Please design the carrier for a cooling fan and a loudspeaker behind the rear panel of a robot's column. Heights are from the floor, x from the column's centre plane, y rearward from its axis.

It mounts on the flat rear face of a bracket at y 75, which offers M4 nuts at x 0, heights 425 and 445. The rear panel's own screw bosses, 13 mm across, land on the same face at x ±24, height 425.

The fan is 60 × 60 × 15, centred at height 365, with holes on 50 mm centres and a 57 mm air way. The speaker is 52 mm square, centred at 505, with holes on 42 mm centres; its 38 mm basket reaches 18 mm forward. Both sit on the rear side. A computer ends at y 68, ahead of the fan.

Stay between heights 325 and 545 and within x ±55. Load: 0.15 kg and vibration. 1,500 a year.

Two units and one mounting face in a single plane call for a flat plate. I cut it by laser from 3.04 mm DC01 and zinc it. The weight is trivial; the thickness is there for the threads, since 3 mm holds six turns of M3. Fan and speaker then screw straight into the plate from behind, without loose nuts.

The outline is two 62 mm squares with 5 mm corners, joined by a strip 32 mm wide. The strip has to be narrow: the panel's bosses leave 35 mm between them, so it clears each by about 1.5 mm. It carries two 4.5 mm holes on the bracket's nuts.

A 56 mm opening serves the fan, and a 40 mm one lets the speaker's 38 mm basket through. The plate lies 7 mm behind the computer, which leaves a gap for the air.

The model, in FreeCAD:

```python
"""Fan plate."""

import FreeCAD as App
import Part
from FreeCAD import Vector

PLATE_T = 3.04
CLEAR = {3: 3.4, 4: 4.5, 5: 5.5, 6: 6.6}
SIDES = (1, -1)


def corners(x, y, centre=(0, 0)):
    return [(centre[0] + i * x, centre[1] + j * y) for i in SIDES for j in SIDES]


FAN_Z = 365
SPEAKER_Z = 505
BRACKET_LEVELS = (435, 870)
BRACKET_FACE = 75
MOUNT_PITCH = 20
MOUNT_W = 32
FAN_HOLES, SPEAKER_HOLES = corners(25, 25), corners(21, 21)


def rounded_plate(z, size, radius):
    """A square plate centred at height z, with its four corners rounded."""
    box = Part.makeBox(size, PLATE_T, size, Vector(-size / 2, BRACKET_FACE, z - size / 2))
    return box.makeFillet(radius, [e for e in box.Edges if e.BoundBox.YLength > PLATE_T / 2])


def holes(*groups):
    """Round holes through the plate: (diameter, places), ..."""
    return [Part.makeCylinder(d / 2, PLATE_T + 2, Vector(x, BRACKET_FACE - 1, z), Vector(0, 1, 0))
            for d, places in groups for x, z in places]


def shifted(places, by):
    return [(x + by[0], y + by[1]) for x, y in places]


mount = Part.makeBox(MOUNT_W, PLATE_T, SPEAKER_Z - FAN_Z, Vector(-MOUNT_W / 2, BRACKET_FACE, FAN_Z))
plate = mount.multiFuse([rounded_plate(z, 62, 5) for z in (FAN_Z, SPEAKER_Z)]).removeSplitter()

result = plate.cut(holes(
    (56, [(0, FAN_Z)]), (40, [(0, SPEAKER_Z)]),
    (3, shifted(FAN_HOLES, (0, FAN_Z)) + shifted(SPEAKER_HOLES, (0, SPEAKER_Z))),
    (CLEAR[4], [(0, BRACKET_LEVELS[0] + s * MOUNT_PITCH / 2) for s in SIDES])))
Part.show(result)
```
